- Holds a wafer robot's ceramic blade, and leads vacuum into it from a fixed tube on the wrist's axis; 300 a year.
- Datum: wrist axis, blade's top face; y along the blade; mm.
- Blade root: 50 wide, from y 38. M3 threads below it at (±18, 44) and (±18, 62); 4 mm dowels at (±18, 53), standing 3 proud. Vacuum port at (0, 48).
- Tube: 3 across, upright on the axis, ending at height 11. The clamp turns 111 degrees about it and must seal with a 3 x 1.5 O-ring and a bush, 5.5 across, 3 long, with a 1 mm flange.
- Below: a ring 62 across, up to 1.5; its screw heads, 6.7 across on a 43.5 circle at 45 degrees, must stay reachable.
- A cover rests at height 18, with M3 screws at (±8.5, 45).
- Load: 500 g at y 269. Static drains through the clamp.

Seal, port and dowels must agree in position, so I make clamp and air passage one block, milled from 6061, with gland and dowel seats cut in one set-up.

A foot, 48 x 30 x 4.5 mm, presses on the blade's root. The load's moment, 4.9 N x 216 mm, puts at most about 30 N on each rear screw. One dowel seat is a hole and the other a slot, which puts the seal on the wrist's axis without jamming.

From the foot a bridge reaches back over the axis. It is 12 mm wide, so it clears the ring's screw heads by 6 mm. Its underside, at 4.5 mm, leaves 2 mm between the bush's flange and the ring.

The gland is 5.5 mm across and 5.2 mm deep, for O-ring and bush. A gallery drilled from the front at height 13.5 joins it to the port, and an M6 thread takes its plug. An O-ring groove seals the port on the blade. The top is at 18 mm, for the cover. Foot and screw seats stay bare of anodising, to drain static.

The part in CadQuery (millimetres):

```python
"""Blade clamp. Holds the blade's root, and earths it by its bare foot and screw seats. Its bridge carries the wrist's rotary seal, which two dowels put on the axis, and leads the vacuum to the blade's port."""

import cadquery as cq

PITCH = {3: 0.5, 4: 0.7, 5: 0.8, 6: 1.0, 8: 1.25, 30: 1.5}  # metric threads, coarse up to M8
CLEAR = {3: 3.4, 4: 4.5, 5: 5.5, 6: 6.6}


def grid_of(dx, dy, centre=(0, 0)):
    return [(centre[0] + sx * dx / 2, centre[1] + sy * dy / 2) for sx in (-1, 1) for sy in (-1, 1)]


def pair_of(x, y):
    return [(-x, y), (x, y)]


DOWEL_D = 4
DOWEL_SEAT = 6
TUBE_D = 3
GLAND_D = 5.5
GLAND_L = 5.2
FACE_GLAND = (6.2, 1.15)
MOUNT_Z = 845
MOUNT_T = 6
NOSE_Y = 48
PILLAR_L = 20
BLADE_SEAT = 5
BLADE_ROOT = 38
BLADE_W = 50
LOWER_SHEET_T = 2.5
SHEET_T = 0.5
BLADE_Z, BLADE_T = MOUNT_Z + BLADE_SEAT, LOWER_SHEET_T + SHEET_T
BLADE_PORT = (0, NOSE_Y)
BLADE_PITCH = (36, 18)
BLADE_DOWEL_Y = 53
BLADE_SCREWS, BLADE_DOWELS = grid_of(*BLADE_PITCH, (0, BLADE_DOWEL_Y)), pair_of(BLADE_PITCH[0] / 2, BLADE_DOWEL_Y)
CLAMP_Z, CLAMP_FOOT, CLAMP_END, BRIDGE_UNDER, BRIDGE_END, CLAMP_GALLERY = BLADE_Z + BLADE_T, 4.5, 68, 4.5, 58, 13.5
CLAMP_H = MOUNT_Z + MOUNT_T + PILLAR_L - CLAMP_Z
GALLERY_END, WRIST_COVER_SCREWS = -1.8, pair_of(8.5, NOSE_Y - 3)


def disc(d, z0, z1, at=((0, 0),)):
    return cq.Workplane("XY", origin=(0, 0, z0)).pushPoints(at).circle(d / 2).extrude(z1 - z0)


def tap(points, z, m, depth):
    """A blind thread, with its core hole three pitches deeper."""
    core = disc(m - PITCH[m], z - depth - 3 * PITCH[m], z, points)
    return disc(m, z - depth, z, points).union(core)


def mirrored(half):
    """An outline from its right half, counter-clockwise."""
    return [*half, *((-x, y) for x, y in reversed(half))]


foot = (
    cq.Workplane("XY", origin=(0, (BLADE_ROOT + CLAMP_END) / 2, 0))
    .rect(BLADE_W - 2, CLAMP_END - BLADE_ROOT)
    .extrude(CLAMP_FOOT)
    .edges("|Z")
    .fillet(4)
)
bridge = (
    cq.Workplane("XY", origin=(0, 0, BRIDGE_UNDER))
    .polyline(mirrored([(6, -7), (6, BLADE_ROOT), (13, BLADE_ROOT), (13, BRIDGE_END)]))
    .close()
    .extrude(CLAMP_H - BRIDGE_UNDER)
    .edges("|Z")
    .fillet(3)
)

core_r = (6 - PITCH[6]) / 2
gallery = (
    cq.Workplane("XY", origin=(0, 0, CLAMP_GALLERY))
    .polyline(
        [
            (0, BRIDGE_END),
            (3, BRIDGE_END),
            (3, BRIDGE_END - 7.5),
            (core_r, BRIDGE_END - 7.5),
            (core_r, GALLERY_END),
            (0, GALLERY_END - 1.5),  # the drill's point
        ]
    )
    .close()
    .revolve(360, (0, 0, 0), (0, 1, 0))
)

# A reamed hole, and a slot that points at it
dowel_hole, dowel_slot = BLADE_DOWELS
slot = cq.Workplane("XY").center(*dowel_slot).slot2D(1.5 + DOWEL_D, DOWEL_D).extrude(DOWEL_SEAT)

clamp = (
    foot.union(bridge)
    .cut(gallery)
    .cut(disc(2.5, 0, CLAMP_GALLERY, [BLADE_PORT]))
    .cut(disc(FACE_GLAND[0], 0, FACE_GLAND[1], [BLADE_PORT]))
    .cut(disc(GLAND_D, BRIDGE_UNDER, BRIDGE_UNDER + GLAND_L))
    .cut(disc(TUBE_D + 0.5, BRIDGE_UNDER, CLAMP_GALLERY))
    .cut(disc(CLEAR[3], 0, CLAMP_FOOT, BLADE_SCREWS))
    .cut(disc(DOWEL_D, 0, DOWEL_SEAT, [dowel_hole]))
    .cut(slot)
    .cut(tap(WRIST_COVER_SCREWS, CLAMP_H, 3, 7))
)

result = clamp
```
